- Seals a lift-out filter basket to the floor of a pool robot, so that dirty water can't pass beside the basket.
- Datum: the centre of the inlet spout, on the floor's upper face.
- Spout: 32.2 × 117.2 mm at its foot, rounding included.
- Basket: flat underside 4.5 mm above the floor, 3.8 when it is full. Its opening is 38.4 × 118.4 mm and lies 3 mm off centre toward −x.
- Ribs on the floor limit the length to 66 mm on each side of the centre.
- The robot's lid, which shuts over the basket, can press it down with about 8 N.
- The basket goes in and out after every run; the gasket must stay on the floor.
- Chlorinated water, 5 to 40 °C.
- 60,000 a year.

With only 8 N to close it, the seal must be very soft. A sponge ring does this where solid rubber would hold the basket up. It is flat, so it is cut from self-adhesive sheet on a steel-rule die and stuck to the floor.

The sheet is 6 mm thick and is squeezed to 4.5, a quarter, or to 3.8 under a full basket. The ring is 51.2 × 131.2 mm outside and 39 × 119 inside, so it is 6.1 mm wide all round. Over some 2,000 mm², 8 N gives about 4 kPa, which sets the softness of the sponge.

Its inner edge lies just outside the basket's opening and clears the spout's foot by 0.4 mm at the tightest side. The ring is 3 mm off centre, as the basket's opening is.

The part in CadQuery (millimetres):

```python
"""Inlet gasket. The spout's centre is at x = 96, y = 0; the floor's upper face is at z = 0."""

import cadquery as cq

INLET_X = 96
INLET_L = 110
INLET_GASKET = 6


def inset(by):
    """The throat's outline as a pad, smaller all round (larger, if by is negative)."""
    length, width, radius = THROAT
    return (
        cq.Workplane("XY", origin=(INLET_X - 3, 0, 0))
        .rect(length - 2 * by, width - 2 * by)
        .extrude(INLET_GASKET)
        .edges("|Z")
        .fillet(radius - by)
    )


THROAT = (24 + 18, INLET_L + 2 * 6, 6)  # length, width, corner radius


def make_inlet_gasket():
    """Soft EPDM sponge round the chassis' spout; the lid squeezes it by a quarter, with 8 N."""
    return inset(-4.6).cut(inset(1.5))


result = make_inlet_gasket()
```
